Job: hold the base of a hydraulic cylinder in its housing, in double shear.

All positions run along the axis from the floor of the slot in which the outboard end is locked. The slot is 40.6 mm wide and 8 mm deep, across a 65 mm boss.
- Housing bores, 40 mm: 0 to 19 and 175 to 200.
- Cylinder bushes, 40 mm bore: 21 to 74 and 120 to 173.
- Beyond 200 there are 60 mm free for whatever secures the end.

The cylinder pushes up to 175 kN and rocks by about 5°. The part must not turn or work loose, and securing it must not pull the housing's walls together. It has to come out on site from the outboard side, after years in wet ballast dust. 120 a year.

Bending decides the steel. Half the push, 88 kN, acts 41 mm from the middle of the farther seat: 3.6 kN m on 6.2 cm³ is 580 MPa. That calls for 42CrMo4, hardened and tempered, then ground to 39.85 mm so that it slides through all four bores.

The head is 58 mm across with flats at 40 mm. It drops into the slot, can't turn, and ends flush with the boss. A plain head would leave nothing to pull by there, and a pin that has rusted in couldn't be drawn from the outboard side. So the head has an M16 hole in its middle, threaded 25 mm deep, for a puller. The hole is packed with grease to keep its thread from rusting. It is drilled to 23 mm below the slot's floor, where the bending is less than half its peak.

The shank is 202 mm long, 2 mm more than the far bore needs. A washer and an M24 × 2 lock nut tighten on that shoulder instead of on the housing, so the walls stay where they are. The 31 mm threaded end covers a 4 mm washer and a 24 mm nut.

Undercuts under the head and behind the thread let the wheel and the threading tool run out. The shank's leading 3 mm taper to find the bores.

The model, in CadQuery:

```python
"""Anchor pin.

z = 0 is the floor of the slot. The head stands above it and the shank runs down: position 200 is z = -200.
"""

import math
import cadquery as cq

PLATE_T, HOUSING_GAP = 15, 156
LOCK_PROUD = 12
NUT_PROUD = 10  # the land for a nut boss's fillet weld
EDGE = 1  # lead-in chamfer
ANCHOR_PIN_D = 40
PIN_PLAY = 0.15  # it comes off the pin; pressing a bush in takes about 0.05 of it
PIN_FLOAT = 2
PIN_HEAD_D, PIN_HEAD_T, PIN_FLATS, FLATS_RUN_OUT = 58, 8, 40, 1
PIN_LEAD = 3  # eases the pin into its bores
PIN_THREAD = 24
PIN_THREAD_L = 31
RELIEF_DEPTH = 1.5
NECK_W, NECK_DEPTH, PIN_RELIEF_W, UNDERCUT_R, UNDERCUT_RAMP = 3, 0.5, 6, 0.8, 30  # undercuts for grinding and threading
CENTRE_D = 5  # centre hole
PULLER_THREAD, PULLER_THREAD_L, PULLER_DRILL, PULLER_DRILL_L = 16, 25, 14, 31  # tapped hole in the head, packed with grease
HOUSING_W = HOUSING_GAP + 2 * PLATE_T
PIN_SEAT = HOUSING_W / 2 + LOCK_PROUD - PIN_HEAD_T
PIN_L = PIN_SEAT + HOUSING_W / 2 + NUT_PROUD + PIN_FLOAT


def undercut(profile, radius, depth, width, shoulder):
    """Draws a profile on from a shoulder down to the round below it."""
    return (
        profile.lineTo(radius - depth + UNDERCUT_R, shoulder)
        .tangentArcPoint((-UNDERCUT_R, -UNDERCUT_R))
        .lineTo(radius - depth, shoulder - width + depth / math.tan(math.radians(UNDERCUT_RAMP)))
        .lineTo(radius, shoulder - width)
    )


def beside_flats(across, z, height):
    """What a pair of flats takes off a pin."""
    return (
        cq.Workplane("XY", origin=(0, 0, z))
        .pushPoints([(-across, 0), (across, 0)])
        .rect(across, 2 * across)
        .extrude(height)
    )


diameter = ANCHOR_PIN_D

r, head, thread, tip = (diameter - PIN_PLAY) / 2, PIN_HEAD_D / 2, PIN_THREAD / 2, -PIN_L - PIN_THREAD_L

profile = (
    cq.Workplane("XZ")
    .moveTo(0, PIN_HEAD_T)
    .lineTo(head - EDGE, PIN_HEAD_T)
    .lineTo(head, PIN_HEAD_T - EDGE)
    .lineTo(head, 0)
)
profile = undercut(profile, r, NECK_DEPTH, NECK_W, 0)
profile = profile.lineTo(r, -PIN_L + PIN_LEAD).lineTo(r - EDGE, -PIN_L)
profile = undercut(profile, thread, RELIEF_DEPTH, PIN_RELIEF_W, -PIN_L)
profile = (
    profile.lineTo(thread, tip + RELIEF_DEPTH)
    .lineTo(thread - RELIEF_DEPTH, tip)
    .lineTo(CENTRE_D / 2, tip)
    .lineTo(0, tip + CENTRE_D / 2)
    .close()
)

pin = (
    profile.revolve(360, (0, 0), (0, 1))
    .cut(beside_flats(PIN_FLATS, -FLATS_RUN_OUT, PIN_HEAD_T + FLATS_RUN_OUT))
    .faces(">Z")
    .workplane(origin=(0, 0, PIN_HEAD_T))
    .cboreHole(PULLER_DRILL, PULLER_THREAD, PULLER_THREAD_L, PULLER_DRILL_L)  # for a puller
)

result = pin
```
